I need the collar at the top of a glass kettle. It joins glass, spout, handle and lid. Measure down from its top face and out from the jug's axis.

- Glass: the neck, 130 mm outside, ends 21.5 mm down. Below it a conical shoulder is 132 mm across at 30 mm down. Adhesive needs about 1 mm.
- Lid: rests on the top face at 127 to 131 mm diameter. Its 108 mm skirt hangs inside, centred 6 mm toward the handle.
- Handle side, on a flat face 66 mm out: two M3 weld studs 20 mm down and 9 mm apart, and a 7 mm hole for a steam probe 8 mm down.
- Opposite: a welded spout, a V with 45° sides and its point 23.5 mm down.

A litre must pour in 12 s, and pieces over 10 mm stay in. A hand needs a 95 mm mouth. The studs pull with 55 N together. Boiling water and steam; 100,000 a year.

The collar touches drinking water and takes welds, so it is 304 steel, 0.5 mm thick. A cup drawn from a round blank gives wall and rim in one piece, and the holes are pierced afterwards.

The wall is 133 mm outside and 30 mm high. Its lower edge, 132 mm inside, lands on the glass's cone and centres itself, which leaves 1 mm for adhesive round the neck. Behind the handle's flat the gap narrows to 0.5 mm over the neck's top 3 mm; that is 16 mm of the neck's 408 mm round, and I don't count on the bond there.

A flat about 16 mm wide is pressed into the handle side, because studs and probe need a plane face.

The mouth is 110 mm, 1 mm clear of the lid's skirt all round. Being offset with the skirt, it leaves a 17.5 mm rim on the spout side that holds water back from the lid. Bare pierced 0.5 mm steel has a burr and can cut a hand that reaches in. So a coining stage after the piercing takes down the burr and rounds the mouth's edge to 0.2 mm, above and below; 0.1 mm stays straight between the two rounds.

Five slots fill the spout's V, with 1 mm bars between them. The widest is 7.75 mm, so 10 mm lumps stay in. Together they open 310 mm²; I estimate 9 s for a litre, to be tested.

CAD program (FreeCAD, mm):

```python
"""Upper band."""

import math

import FreeCAD as App
import Part
from FreeCAD import Vector

sheet = 0.5
band_r = 66.5
collar_z, rim_z, rim_corner = 176.5, 206.5, 2
mouth_r, mouth_x, flat_x, flat_z = 55, 6, 66, 182  # the mouth lies back from the spout, so that the rim dams the pour
strainer_bars, strainer_bar, strainer_apex, strainer_low, strainer_top = (-18.5, -9.75, -3.25, 3.25, 9.75, 18.5), 1, 183, 186.5, 202.5
sensor_z = 198.5
sensor_hole = 7
mouth_round = 0.2  # coined on both edges of the mouth, where a hand reaches in


def strainer_slot(y0, y1):
    """The corners (y, z) of a slot; together the slots fill the V of the spout."""
    low = lambda y: max(strainer_low, strainer_apex + abs(y))
    return [(y, z - rim_z) for y, z in ((y0, strainer_top), (y0, low(y0)), (y1, low(y1)), (y1, strainer_top))]


strainer = [strainer_slot(a + strainer_bar / 2, b - strainer_bar / 2) for a, b in zip(strainer_bars, strainer_bars[1:])]


def band_form(t, low):
    """The upper band as a solid, t inside its face, from low up to its rim at z = 0."""
    r, x, z = band_r - t, flat_x - t, flat_z - rim_z
    corner = rim_corner - t
    form = Part.makeCylinder(r, -t - low, Vector(0, 0, low))
    form = form.makeFillet(corner, [e for e in form.Edges if e.BoundBox.ZMin > low + 1])
    # flat for the handle's studs and the sensor
    side = Part.makePolygon([
        Vector(x - corner, -20, -t),
        Vector(60, -20, -t),
        Vector(60, -20, 1),
        Vector(x + 1, -20, 1),
        Vector(x + 1, -20, z - 3),
        Vector(x, -20, z),
        Vector(x, -20, -t - corner),
    ])
    bend = corner * (1 - math.sqrt(0.5))
    arc = Part.Arc(
        Vector(x, -20, -t - corner),
        Vector(x - bend, -20, -t - bend),
        Vector(x - corner, -20, -t),
    ).toShape()
    flat = Part.Face(Part.Wire(side.Edges + [arc])).extrude(Vector(0, 40, 0))
    return form.cut(flat).removeSplitter()


band = band_form(0, collar_z - rim_z).cut(band_form(sheet, collar_z - rim_z))
band = band.cut(Part.makeCylinder(mouth_r, 2, Vector(mouth_x, 0, -1))).removeSplitter()
mouth_edges = [e for e in band.Edges if isinstance(e.Curve, Part.Circle) and abs(e.Curve.Radius - mouth_r) < 1e-4]
band = band.makeFillet(mouth_round, mouth_edges)
for slot in strainer:
    corners = [Vector(-70, y, z) for y, z in slot]
    cutter = Part.Face(Part.makePolygon(corners + corners[:1])).extrude(Vector(15, 0, 0))
    cutter = cutter.makeFillet(0.6, [e for e in cutter.Edges if e.BoundBox.XLength > 1])
    band = band.cut(cutter)
band = band.cut(
    Part.makeCylinder(sensor_hole / 2, 10, Vector(60, 0, sensor_z - rim_z), Vector(1, 0, 0))
)  # for the steam sensor

result = band.removeSplitter()
Part.show(result)
```
